A driverless vehicle needs a bumper that yields while it brakes. This part is the spring behind a foam cushion, and it carries a contact strip that stops the drives.

From the steering axis and the floor:
- Held only at its two ends, on flat clamps whose outer faces are 606 mm apart
- Clamp screws: M6, 97 and 119 mm ahead, at heights of 45 and 89 mm
- Nose about 635 mm ahead; the first hard part behind it is about 290 mm ahead
- Contact strip: 19 x 4 mm, glued on all round the outside
- Height available: 20 to 115 mm
- The vehicle needs 275 mm to stop after a touch at its limited speed
- Push on a person: at most 120 N
- Must spring back undamaged
- 300 a year

Anything that slides could jam when struck on a corner, so the part itself bends. It is one strip of hardened spring steel, laser-cut and rolled to a half circle of 303 mm radius, with straight flanks of 246 mm. The last 48 mm of each flank lie flat on the clamp, and the other 198 mm are free to bend.

Thickness decides everything. At 0.91 mm I estimate that it folds in 340 mm, beyond the 275 needed, pushes with 94 N and bears 1,180 MPa of the 1,440 that it springs back from. Stress in a given bend grows with thickness, so the next gauge, 1.9 mm, would reach about 2,460 MPa and stay bent. These figures are still to be tested.

Height adds stiffness without adding stress. At 80 mm, from 27 to 107 mm above the floor, the strip gives the contact strip a broad backing.

Four 6.6 mm holes at each end spread the clamping. The finish is blackened, to which the strip and cushion are glued.

The part in CadQuery (millimetres):

```python
"""Bumper hoop.

The origin is the middle of the nose's arc at floor level, 330 mm ahead of the steering axis. x runs rearward and z up.
BUMPER_X, HOOP_END and the x of CLAMP_SCREWS are measured from the steering axis.
"""

import cadquery as cq

T1 = 0.91
T6 = 6.35
CLEAR = {3: 3.4, 4: 4.5, 5: 5.5, 6: 6.6, 8: 9, 10: 11, 12: 13}  # clearance holes
BUMPER_X = -330
BUMPER_R = 300
HOOP_T = T1
HOOP_Z = (27, 107)
HOOP_END = -84
HOOP_R = BUMPER_R + T6 / 2
CLAMP_SCREWS = [(x, z) for x in (-119, -97) for z in (45, 89)]

end = HOOP_END - BUMPER_X
outer = HOOP_R + HOOP_T

hoop = (
    cq.Workplane("XY", origin=(0, 0, HOOP_Z[0]))
    .moveTo(end, outer)
    .lineTo(0, outer)
    .threePointArc((-outer, 0), (0, -outer))
    .lineTo(end, -outer)
    .lineTo(end, -HOOP_R)
    .lineTo(0, -HOOP_R)
    .threePointArc((-HOOP_R, 0), (0, HOOP_R))
    .lineTo(end, HOOP_R)
    .close()
    .extrude(HOOP_Z[1] - HOOP_Z[0])
)

holes = (
    cq.Workplane("XZ")
    .pushPoints([(x - BUMPER_X, z) for x, z in CLAMP_SCREWS])
    .circle(CLEAR[6] / 2)
    .extrude(2 * BUMPER_R, both=True)
)

result = hoop.cut(holes)
```
